- The rear half of a robot's forearm: it turns with the forearm joint's reducer and carries the wrist fork. Datum: the reducer's output face; x forward along the axis.
- Reducer: output 72 mm across, to be centred over 3 mm; eight M5 on a 58 mm circle, one 6 mm dowel at 29 mm radius. Its fixed case, 110 mm across, lies behind the face and must be covered to within 3 mm of the elbow housing, whose face is at x = −40.
- Fork: flange face at x = 130 with a 100 mm spigot; four M6 at 61 mm radius, at 28, 152, 208 and 332°; a 6 mm pin 60 mm below the axis.
- A cable sleeve 26.9 mm across, held by two M3 on a 37 mm circle, passes along the axis.
- Two air unions and a socket leave at the top on a plate 72 × 62 mm.
- An M6 × 10 button screw sits in a boss on the right side (−y), at x = 5 and 8 mm above the axis, with its face 80 mm out.
- Loads: 180 N m bending, 60 N m torque.
- Keep within 100 mm of the axis.
- 300 a year, in dusty halls.

A skirt, a web and a tube in one piece call for a casting, and 300 a year pays for a sand pattern but not for a die. I use A356, cast lying on its side, with 2.5 mm of stock or more on the machined faces.

The web is 12 mm thick under its screw heads and stands on the reducer's output. Behind it a skirt reaches over the fixed case and ends 2 mm from the elbow housing. Ahead of it the tube tapers slightly toward the fork, with walls of about 6 mm. At the opening for the outlets, the weakest section, 180 N m gives about 3 MPa; stiffness and casting matter more than strength.

Bores of 72 and 100 mm centre the two neighbours, and the dowels fix their angle. Each screw head inside the web gets its own spot face, so the web's cast front needn't be milled all over. The top has a flat seat with a 50 × 40 mm opening for the outlet plate. Over a round core the seat would leave only 1.7 mm of wall at the crown just behind that opening, too little for a sand casting whose core may sit 1 mm off. So the tube's core is flat along its whole top, 63 mm above the axis, which leaves 5 mm under the seat and about 10 mm at the crown behind it. A notch in the rear rim marks the joint's zero.

The model, in build123d:

```python
"""Forearm tube. X runs forward along the axis and Z up; the reducer's output face, the brief's datum, lies at x = 235."""

import math
from collections import namedtuple
from functools import cache
from build123d import *

DRAFT = 1.5
STOCK = 2.5
LEAD_IN = 0.5
DRILL_POINT = 140
SEAL_LEAD_IN = (20, 2)  # degrees, length: at a bore that an O-ring is pushed into
PITCH = {3: 0.5, 4: 0.7, 5: 0.8, 6: 1, 8: 1.25, 10: 1.5}
CLEAR = {3: 3.4, 4: 4.5, 5: 5.5, 6: 6.6, 8: 9, 10: 11, 16: 17.5}
DOWEL = (6, 12)
WASHER = {4: (4.3, 9, 0.8), 5: (5.3, 10, 1), 8: (8.4, 16, 1.6), 10: (10.5, 20, 2)}  # bore, outside, thickness
MARK = 3  # notches on both sides of each joint, in line at its zero


def ring(pcd, count, start=0, centre=(0, 0)):
    """Evenly spaced points on a pitch circle."""
    return [polar(pcd / 2, start + 360 * k / count, centre) for k in range(count)]


def polar(radius, angle, centre=(0, 0)):
    return centre[0] + radius * math.cos(math.radians(angle)), centre[1] + radius * math.sin(math.radians(angle))


def grid(us, vs):
    return [(u, v) for u in us for v in vs]


Wave = namedtuple("Wave", "case flexspline bearing generator case_ring out_ring out_screw ratio grams")
WAVES = {
    "J4": Wave([(36.5, 5), (45, 5), (45, 22), (55, 22), (55, 40), (43.98, 40), (43.98, 49, -0.5), (19.3, 49), (19.3, 43), (31.3, 43), (31.3, 21), (36.5, 21), (36.5, 19), (43, 19), (43, 7), (36.5, 7)],
               [(15, 0), (35.98, 0, -0.5), (35.98, 20), (31, 20), (31, 42), (30, 42), (30, 20), (15, 20)], (72.06, 86, 7, 19),
               [(14.5, 21), (19, 21), (19, 31), (29.95, 31), (29.95, 41), (18.98, 41), (18.98, 68, -0.5), (14.5, 68)], (100, 12, 15), (58, 8, 22.5), 5, 50, (900, 520, 160, 330)),
    "J5": Wave([(24.5, 3), (35, 3), (35, 28), (22.5, 28, -0.3), (22.5, 12), (24.5, 12), (24.5, 11), (31, 11), (31, 4), (24.5, 4)],
               [(0, -2), (10.99, -2, -0.5), (10.99, 0), (24, 0), (24, 11.5), (22, 11.5), (22, 24), (21.2, 24), (21.2, 11.5), (0, 11.5)], (48.1, 62, 4, 11),
               [(4, 12), (8, 12), (8, 16.5), (21.15, 16.5, -0.3), (21.15, 22), (4, 22)], (60, 8, 22.5), (35, 10, 0), 4, 80, (330, 170, 80, 70)),
    "J6": Wave([(20.5, 4), (30.98, 4, -0.5), (30.98, 23, -0.5), (19.3, 23), (19.3, 12), (20.5, 12), (20.5, 11), (25, 11), (25, 5), (20.5, 5)],
               [(0, -3), (3.98, -3, -0.5), (3.98, 0), (20, 0), (20, 11.5), (19, 11.5), (19, 22), (18.2, 22), (18.2, 11.5), (0, 11.5)], (40.1, 50, 5, 11),
               [(4, 12), (8, 12), (8, 16.5), (18.15, 16.5, -0.3), (18.15, 21), (4, 21)], (55, 8, 22.5), (17, 6, 30), 4, 50, (250, 115, 45, 50)),
}
J4_MARK = 180
J4_FACE = 235
J4_SLEEVE_SCREWS = ring(37, 2, 90)
TUBE_REAR, TUBE_WEB, TUBE_FRONT, TUBE_PILOT = 197, 247, 365, 100
TUBE = [(0, 190), (76, 190), (73, 262, 300), (70, 372), (0, 372)]
TUBE_SKIRT_ROOM = [(0, 200), (67, 200), (66, 232, 6), (0, 232)]
TUBE_ROOM = [(0, TUBE_WEB + STOCK), (37, TUBE_WEB + STOCK), (40, TUBE_WEB), (67, TUBE_WEB, 6), (64.5, 353, 6), (0, 353)]
TUBE_BOSS, TUBE_MARK, TUBE_BOSS_FACE = (240, 8), (208, 26), -80
OUTLET_SEAT, OUTLET_PLATE, OUTLET_WINDOW = 68, (279, 351, -31, 31, 11), (290, 340, -20, 20, 8)
OUTLET_SCREWS = grid((288, 342), (-24, 24))
TUBE_ROOM_TOP = OUTLET_SEAT - 5  # the core is flat on top, so that the outlet seat keeps 5 mm of wall
FORK_SCREWS, FORK_PIN = [polar(61, a) for a in (28, 152, 208, 332)], (0, -60)
WAYS = {"+X": (1, 0, 0), "-X": (-1, 0, 0), "+Y": (0, 1, 0), "-Y": (0, -1, 0), "+Z": (0, 0, 1), "-Z": (0, 0, -1)}
SLOPE = math.tan(math.radians(DRAFT))


def seat(way, level, at=(0, 0)):
    """The plane that looks along way; level lies on that axis, at on the two others."""
    k = "XYZ".index(way[1])
    return Plane((*at[:k], level, *at[k:2]), x_dir=(0, 1, 0) if way[1] == "X" else (1, 0, 0), z_dir=WAYS[way])


def seats(way, level, points):
    return [seat(way, level, at) for at in points]


def corners(field):
    """A field as a contour."""
    u0, u1, v0, v1, r = field
    return [(u0 + r, v0 + r, r), (u1 - r, v0 + r, r), (u1 - r, v1 - r, r), (u0 + r, v1 - r, r)]


def peaked(field):
    """A field as a contour whose two ends have draft toward v = 0."""
    a, b, c, d = corners(field)
    rise = 1.2 * SLOPE * c[1]
    return [a, b, (b[0] + rise, 0, b[2]), c, d, (a[0] - rise, 0, a[2])]


def contour(circles, inset=0):
    """The face inside a row of circles and their common tangents."""
    circles = [(Vector(u, v), r - inset) for u, v, r in circles]
    tangents = []
    for (a, ra), (b, rb) in zip(circles, circles[1:] + circles[:1]):
        outward = (b - a).normalized().rotate(Axis.Z, -math.degrees(math.acos((ra - rb) / (b - a).length)))
        tangents.append((a + outward * ra, b + outward * rb))
    edges = []
    for (p, q), (onward, _) in zip(tangents, tangents[1:] + tangents[:1]):
        edges += [Edge.make_line(p, q), Edge.make_tangent_arc(q, q - p, onward)]
    return Face(Wire(edges))


def chamfered(profile):
    """A profile with its chamfers as corners of their own."""
    points = []
    for before, (r, z, *edge), after in zip(profile[-1:] + profile[:-1], profile, profile[1:] + profile[:1]):
        if edge and edge[0] < 0:
            for other in (before, after):
                share = -edge[0] / math.dist(other[:2], (r, z))
                points.append((r + (other[0] - r) * share, z + (other[1] - z) * share))
        else:
            points.append((r, z, *edge))
    return points


def turned(profile, plane=Plane.XY):
    """A profile revolved about the axis of a plane."""
    points = chamfered(profile)
    with BuildPart() as part:
        with BuildSketch(Plane.XZ) as sketch:
            Polygon(*[p[:2] for p in points], align=None)
            for r, z, radius in (p for p in points if len(p) == 3):
                fillet(sketch.vertices().sort_by_distance((r, z, 0))[0], radius)
        revolve(axis=Axis.Z)
    return plane.location * part.part.solid()


def tube(bore, outside, z0, z1):
    """The profile of a plain ring."""
    return [(bore / 2, z0), (outside / 2, z0), (outside / 2, z1), (bore / 2, z1)]


def boss(plane, radius, depth, edge=2, draft=DRAFT):
    """A cast boss with its top on a plane."""
    return turned([(0, -depth), (radius + depth * math.tan(math.radians(draft)), -depth), (radius, 0, edge), (0, 0)], plane)


def prism(circles, plane, height, taper=0, edge=0, inset=0):
    """A contour raised from a plane, with draft and a rounded far edge."""
    with BuildPart() as part:
        extrude(contour(circles, inset), abs(height), dir=(0, 0, 1), taper=taper)
        if edge:
            fillet(part.faces().sort_by(Axis.Z)[-1].edges(), edge)
    solid = part.part.solid()
    return plane.location * (solid if height > 0 else solid.mirror(Plane.XY))


def gabled(solid, plane, half, pull="+Y", stock=STOCK):
    """A solid that ends over a plane in a low ridge: machining stock with draft, half wide to each side of the parting."""
    ridge = plane.origin + plane.z_dir * (stock + half * SLOPE)
    for side in (1, -1):
        solid = solid.split(Plane(ridge, z_dir=plane.z_dir + Vector(WAYS[pull]) * side * SLOPE), Keep.BOTTOM)
    return solid


Drilled = namedtuple("Drilled", "planes d depth counterbore", defaults=[None])
Tapped = namedtuple("Tapped", "planes d depth pitch", defaults=[None])
Reamed = namedtuple("Reamed", "planes d depth")
Spotfaced = namedtuple("Spotfaced", "planes d depth")
Slot = namedtuple("Slot", "plane length width depth")
Bored = namedtuple("Bored", "plane steps fits cored eased")
Pocket = namedtuple("Pocket", "plane size radius depth cored")
Faced = namedtuple("Faced", "plane size height spigot", defaults=[8, 0])


def bored(way, top, at, steps, fits=(), cored=0, solid=0, eased=()):
    """A stepped bore: (diameter, floor) from the mouth inward. fits are H7 with a lead-in, a long one if eased; the steps from solid to cored are cast hollow."""
    steps = [(d, abs(floor - top)) for d, floor in steps]
    return Bored(seat(way, top, at), steps, fits, steps[solid:cored], eased)


def pocket(way, top, field, floor, cored=False):
    u0, u1, v0, v1, radius = field
    return Pocket(seat(way, top, ((u0 + u1) / 2, (v0 + v1) / 2)), (u1 - u0, v1 - v0), radius, abs(floor - top), cored)


def zero_mark(way, level, centre, angle, radius, length=8, depth=5):
    """A notch that runs outward from a radius about a joint's axis."""
    inner, middle = (seat(way, level, polar(radius + by, angle, centre)) for by in (0, length / 2))
    return Slot(Plane(middle.origin, middle.origin - inner.origin, middle.z_dir), length, MARK, depth)


def pilot_hole(cut):
    """Diameter and full depth of the drill that opens a hole."""
    if isinstance(cut, Tapped):
        pitch = cut.pitch or PITCH[cut.d]
        return round(cut.d - pitch + 0.01, 1), cut.depth + 2 * pitch
    return (round(cut.d - 0.2, 1), cut.depth + 1) if isinstance(cut, Reamed) else (cut.d, cut.depth + 0.5)


def drill_tip(d):
    return d / 2 / math.tan(math.radians(DRILL_POINT / 2))


def hole_profile(cut):
    if isinstance(cut, Spotfaced):
        return tube(0, cut.d, -cut.depth, 1)
    d, depth = pilot_hole(cut)
    wide, deep = (cut.counterbore or (d, 0)) if isinstance(cut, Drilled) else (cut.d, cut.depth)
    step = [(wide / 2, -deep), (d / 2, -deep)] if deep else []
    return [(0, 1), (wide / 2, 1), *step, (d / 2, -depth), (0, -depth - drill_tip(d))]


def bore_profile(cut):
    points, top = [], 0
    for d, depth in cut.steps:
        angle, length = SEAL_LEAD_IN if d in cut.eased else (45, LEAD_IN)
        points += [(d / 2 + round(length * math.tan(math.radians(angle)), 3), -top), (d / 2, -top - length)] if d in cut.fits else [(d / 2, -top)]
        points.append((d / 2, -depth))
        top = depth
    return [(0, 1), (points[0][0], 1), *points, (0, -top)]


def machine(cuts):
    """Takes machined features out of the part that is being built."""
    for cut in cuts:
        if isinstance(cut, Bored):
            add(turned(bore_profile(cut), cut.plane), mode=Mode.SUBTRACT)
        elif isinstance(cut, Pocket):
            u, v = cut.size
            add(prism(corners((-u / 2, u / 2, -v / 2, v / 2, cut.radius)), cut.plane.offset(-cut.depth), cut.depth + 1), mode=Mode.SUBTRACT)
        elif isinstance(cut, Slot):
            ends = [(side * (cut.length - cut.width) / 2, 0, cut.width / 2) for side in (-1, 1)]
            add(prism(ends, cut.plane.offset(-cut.depth), cut.depth + 1), mode=Mode.SUBTRACT)
        elif isinstance(cut, Faced) and isinstance(cut.size, tuple):
            extrude(Face.make_rect(*cut.size, cut.plane), cut.height, dir=cut.plane.z_dir, mode=Mode.SUBTRACT)
        elif isinstance(cut, Faced):
            r, h = cut.spigot / 2, cut.height
            inside = [(r - LEAD_IN - 1, h + 1), (r, h - LEAD_IN), (r, 0)] if r else [(0, h + 1), (0, 0)]
            add(turned([(cut.size / 2, 0), (cut.size / 2, h + 1), *inside], cut.plane), mode=Mode.SUBTRACT)
        else:
            hole = turned(hole_profile(cut))
            with Locations(*cut.planes):
                add(hole, mode=Mode.SUBTRACT)


def dowel_at(out_ring, centre=(0, 0)):
    return [polar(out_ring[0] / 2, 0, centre)]


@cache
def forearm_tube_skin():
    with BuildPart() as part:
        add(gabled(gabled(turned(TUBE, seat("+X", 0)), seat("-X", TUBE_REAR), 76), seat("+X", TUBE_FRONT), 70))
        add(gabled(prism(peaked(OUTLET_PLATE), seat("+Z", 55), 25), seat("+Z", OUTLET_SEAT + 3), 31))
        add(boss(seat("-Y", TUBE_BOSS_FACE, TUBE_BOSS), 13, 14, 2, 12))
        add(prism([(*TUBE_MARK, 7), (TUBE_MARK[0], TUBE_MARK[1] - 40, 7)], seat("-Y", -64), 15, 8, 2))
    return part.part


@cache
def forearm_tube_room():
    with BuildPart() as part:
        add(turned(TUBE_SKIRT_ROOM, seat("+X", 0)))
        add(gabled(turned(TUBE_ROOM, seat("+X", 0)), seat("+Z", TUBE_ROOM_TOP), 0, stock=0))
    return part.part


FOREARM_TUBE_CUTS = [
    Faced(seat("-X", TUBE_REAR), 160),
    bored("-X", TUBE_REAR, (0, 0), [(138, TUBE_REAR + 8)], cored=1),
    bored("-X", J4_FACE - 3, (0, 0), [(72, J4_FACE), (27, TUBE_WEB + 1)], fits=(72, 27)),
    Drilled(seats("-X", J4_FACE, ring(*WAVES["J4"].out_ring)), CLEAR[5], TUBE_WEB - J4_FACE),
    Reamed(seats("-X", J4_FACE, dowel_at(WAVES["J4"].out_ring)), DOWEL[0], 7),
    Tapped(seats("-X", J4_FACE, J4_SLEEVE_SCREWS), 3, TUBE_WEB - J4_FACE + 1),
    zero_mark("-X", TUBE_REAR, (0, 0), J4_MARK, 73, depth=4),
    Faced(seat("+X", TUBE_FRONT), 150),
    bored("+X", TUBE_FRONT, (0, 0), [(TUBE_PILOT, TUBE_FRONT - 14)], fits=(TUBE_PILOT,), cored=1),
    Spotfaced(seats("+X", TUBE_WEB + STOCK, ring(*WAVES["J4"].out_ring)), WASHER[5][1] + 2, STOCK),
    Spotfaced([seat("+X", TUBE_WEB + STOCK)], 50, STOCK),
    Tapped(seats("+X", TUBE_FRONT, FORK_SCREWS), 6, 19),
    Reamed(seats("+X", TUBE_FRONT, [FORK_PIN]), DOWEL[0], 6),
    pocket("+Z", OUTLET_SEAT + 8, (OUTLET_PLATE[0] - 2, OUTLET_PLATE[1] + 2, -50, 50, 11), OUTLET_SEAT),
    pocket("+Z", OUTLET_SEAT, OUTLET_WINDOW, 58),
    Tapped(seats("+Z", OUTLET_SEAT, OUTLET_SCREWS), 4, 10),
    Tapped(seats("-Y", TUBE_BOSS_FACE, [TUBE_BOSS]), 6, 12),
]
skin = forearm_tube_skin()
room = forearm_tube_room()
cuts = FOREARM_TUBE_CUTS

with BuildPart() as part:
    add(skin)
    if room:
        add(room, mode=Mode.SUBTRACT)
    machine(cuts)

result = part.part
```
